A spray hose runs under a drone's arm and must neither sag nor flap in the rotor's wash. This part holds it, at two places on each of four arms.

- The arm is a carbon tube, 30 mm outside. It must not be drilled here.
- The hose is 8 mm outside and runs parallel to the tube, with its axis 40 mm below the tube's axis. It is pushed through lengthwise after the arm is built.
- The part goes on over the tube's free end before the motor is fitted, and slides up to 250 mm to its place.
- The only load is the filled hose, well under 1 N per clip, plus the shaking of the rotors.
- It sees crop chemicals, water and sun.
- The yearly need is 480.

With no holes allowed in the tube and a free end to slide over, a closed ring bonded in place is the simplest hold. It has no screw to shake loose.

The ring's bore is 30.3 mm, which leaves 0.15 mm all round for adhesive. One mouth has a 0.6 mm lead-in; that side goes on first. The wall is 2.35 mm. An 8 mm wide web drops to a small eye 40 mm below the tube's axis. The eye's bore is 8.8 mm, so the hose threads through by hand, and its wall is 2.1 mm. The whole clip is 8 mm long, which is enough for so light a load.

Printed in PA12 powder, it needs no tool, and many fit in one build. The constant profile has no thin details to break in cleaning. It is used as printed.

The part in build123d (millimetres):

```python
"""Hose clip."""

from build123d import *

HOSE_D = 8
LEAD_IN = 0.6
TUBE_D = 30
CLIP_W = 8
CLIP_WALL = 2.5
CLIP_PLAY = 0.3
HOSE_DROP = 40
DOWN = (Align.CENTER, Align.CENTER, Align.MAX)
CUT = Mode.SUBTRACT


def lead_in(d, size=LEAD_IN):
    """The chamfer of a bore whose mouth is at z = 0."""
    with BuildPart() as cone:
        Cone(d / 2, d / 2 + size, size, align=DOWN)
    return cone.part


with BuildPart() as clip:
    with BuildSketch(Plane.YZ):
        Circle(TUBE_D / 2 + CLIP_WALL)
        Rectangle(CLIP_W, HOSE_DROP, align=(Align.CENTER, Align.MAX))
        with Locations((0, -HOSE_DROP)):
            Circle(HOSE_D / 2 + CLIP_WALL)
            Circle(HOSE_D / 2 + 0.4, mode=CUT)
        Circle((TUBE_D + CLIP_PLAY) / 2, mode=CUT)
    extrude(amount=CLIP_W / 2, both=True)
    with Locations(Rot(0, -90, 0) * Pos(0, 0, CLIP_W / 2)):
        add(lead_in(TUBE_D + CLIP_PLAY), mode=CUT)

result = clip.part
```
